Pairs of these half rings hold two toothed flanges together at five couplings of a robot arm, 60,000 halves a year, and must open with a hand tool for service. Seen from the coupling's middle plane, the closed flanges form a rim of Ø94, 4.5 wide at its crest, whose flanks spread at 30° to the radius down to a neck of Ø88; a sealing foam, 0.8 thick when squeezed, lies round the crest. A coupling carries 150 N m in bending or torsion, and in torsion its teeth push the flanges apart with 6 kN; the pair has a groove 13 wide to lie in and must stay within Ø114, so that a cover can close flush with the Ø116 skin.

Bending pulls hardest at one edge: 150,000 / (π × 45.5²) = 23 N/mm, and the teeth add 6,000 / 286 = 21. A V groove with the rim's own 30° flanks turns screw pull into closing force. With 6 kN in each of two M4 screws it gives 2π × 6 / (2 tan 30°) = 33 kN, or 114 N/mm before friction.

Only the flanks may touch. The lips, at Ø89, clear the neck by 0.5, and the groove's root at Ø95.6 leaves the foam its room. A 1 mm slit between the halves keeps them from meeting first.

Each half has a screw seat at one end and an 11 mm thread at the other, so one part serves both sides. The screws lie 51 off the axis, inside the section. The threads and thin lips ask for 7075-T6. A forged half ring wastes little of it; pairs are then turned together, to 12 wide and Ø113.6.

CAD program (CadQuery, mm):

```python
"""Large half clamp."""

from math import radians, tan
import cadquery as cq

EDGE = 0.3
PITCH = {2.5: 0.45, 3: 0.5, 4: 0.7, 5: 0.8, 6: 1, 8: 1.25, 12: 1.75}
CLEAR = {2.5: 2.9, 3: 3.4, 4: 4.5, 6: 6.6, 8: 8.5}
BAND_THICK = 1.2
CLAMP_WIDTH, CLAMP_SLIT, CLAMP_SEAT, CLAMP_POCKET, CLAMP_PLAY = 12, 1, 12, 8, 0.5
TAPE_SQUEEZED = 0.8
FLANK, RIM_WIDTH, RIM_HEIGHT = 30, 4.5, 3
R, RIM, SCREW = 58, 47, 51
NECK = RIM - RIM_HEIGHT


def tapped(at, d, thread):
    """A blind thread along +y, drilled three pitches deeper; threads are plain, at their major diameter."""
    mouth = cq.Workplane("XZ", origin=at)
    core = mouth.circle((d - PITCH[d]) / 2).extrude(-(thread + 3 * PITCH[d]))
    return core.union(mouth.circle(d / 2).extrude(-thread))


def flank_z(r):
    return RIM_WIDTH / 2 + (RIM - r) * tan(radians(FLANK))


def clamp_section():
    lip, root, half, outer = NECK + CLAMP_PLAY, RIM + TAPE_SQUEEZED, CLAMP_WIDTH / 2, R - BAND_THICK
    return [(lip, -half + EDGE), (lip + EDGE, -half), (outer - EDGE, -half), (outer, -half + EDGE),
            (outer, half - EDGE), (outer - EDGE, half), (lip + EDGE, half), (lip, half - EDGE),
            (lip, flank_z(lip)), (root, flank_z(root)), (root, -flank_z(root)), (lip, -flank_z(lip))]


clamp = cq.Workplane("XZ").polyline(clamp_section()).close().revolve(180, (0, 0, 0), (0, 1, 0))
slit = cq.Workplane("XY").box(3 * R, CLAMP_SLIT, 2 * CLAMP_WIDTH)
pocket = (
    cq.Workplane("XZ", origin=(SCREW + CLAMP_POCKET / 2, CLAMP_SEAT, 0))
    .slot2D(2 * CLAMP_POCKET, CLAMP_POCKET)
    .extrude(-R)
)

# Both halves are alike: the screw's seat at one end, a thread at the other.
screw_hole = cq.Workplane("XZ", origin=(SCREW, CLAMP_SEAT + 0.01, 0)).circle(CLEAR[4] / 2).extrude(CLAMP_SEAT + 0.01)
thread = tapped((-SCREW, CLAMP_SLIT / 2, 0), 4, 11)

result = clamp.cut(slit).cut(pocket).cut(screw_hole).cut(thread)
```
